Design the rail that ties the front and rear posts together halfway up the right side of a combat robot's frame. Measure from the middle of the wheel axle, x forward and z up.

The rail's centreline is at z = 268. The front post's rear face is upright at x = 200. The rear post leans forward 9°, and its front face crosses the centreline at x = -215. Both posts are 20 mm square steel tube, and the rail must lie flush with their sides.

It takes M5 screws in three faces:
- inner side, for the tray's posts: x = -165 and 165
- outer side, for the armour: x = -178 and 123
- top, for the electrics shelf of about 1.5 kg: x = -195 and -20

An opponent can put 500 N sideways into either armour screw. Dry hall; one a year.

The posts set the length and both end angles; the wall and the way of holding six screws are mine. I use the frame's 20 mm square tube in S235 with a 1.5 mm wall, sawn square in front and at 9° behind. It is 415 mm long on its centreline.

The worst blow is at x = 123, 77 mm from the front post. Taking the ends as free to turn, the moment is 500 × 77 × 338/415 = 31 N m. With the screw's hole taken out of one wall, the section modulus is about 440 mm³, so the stress is 71 MPa against a yield of 235.

A 1.5 mm wall is too thin for a good M5 thread. Each screw therefore gets a 7 mm hole for a blind rivet nut, drilled through the near wall only. The opposite wall stays whole. The holes are drilled in a jig, since they must line up with three other assemblies.

CAD program (CadQuery, mm):

```python
"""Right middle rail. x counts from the wheel axle; y, to the left, and z, up, count from the rail's own centreline."""

import math
import cadquery as cq

TUBE, TUBE_WALL, TUBE_R = 20, 1.5, 3
FRAME_TOP, MID_Z = 410, 268
FRAME_FRONT, FRAME_REAR = 220, -213  # the rear end at the top
RAKE = 9  # the rear posts lean forward
RIVET_HOLE = 7
SIDE_BOLTS_X = (-178, 123)
POST_X = 165
SHELF_SCREWS_X = (-195, -20)


def rear_x(z):
    """The frame's rear face at that height."""
    return FRAME_REAR - (FRAME_TOP - z) * math.tan(math.radians(RAKE))


RIVET = (RIVET_HOLE, 6)
RAKE_RUN = TUBE / math.cos(math.radians(RAKE))


def rivet_holes(plane, origin, xs, depth):
    """Flat-ended holes in a row along x."""
    return (
        cq.Workplane(plane, origin=origin)
        .pushPoints([(x, 0) for x in xs])
        .circle(RIVET[0] / 2)
        .extrude(depth)
    )


def frame_tube(start, end, start_mitre=0, end_mitre=0):
    """Square tube along x; a mitre moves the cut forward at the top."""
    a, b = (TUBE * math.tan(math.radians(m)) for m in (start_mitre, end_mitre))
    length = end - start + 2 * TUBE
    bore_w = TUBE - 2 * TUBE_WALL
    profile_plane = cq.Workplane("YZ").workplane(offset=start - TUBE)
    outer = profile_plane.rect(TUBE, TUBE).extrude(length).edges("|X").fillet(TUBE_R)
    bore = profile_plane.rect(bore_w, bore_w).extrude(length).edges("|X").fillet(TUBE_R - TUBE_WALL)
    ends = (
        cq.Workplane("XZ")
        .polyline([(start - a, -TUBE), (end - b, -TUBE), (end + b, TUBE), (start + a, TUBE)])
        .close()
        .extrude(TUBE, both=True)
    )
    return outer.cut(bore).intersect(ends)


result = (
    frame_tube(rear_x(MID_Z) + RAKE_RUN, FRAME_FRONT - TUBE, RAKE, 0)
    .cut(rivet_holes("XZ", (0, TUBE / 2, 0), (-POST_X, POST_X), RIVET[1]))
    .cut(rivet_holes("XZ", (0, -TUBE / 2, 0), SIDE_BOLTS_X, -RIVET[1]))
    .cut(rivet_holes("XY", (0, 0, TUBE / 2), SHELF_SCREWS_X, -RIVET[1]))
)
```
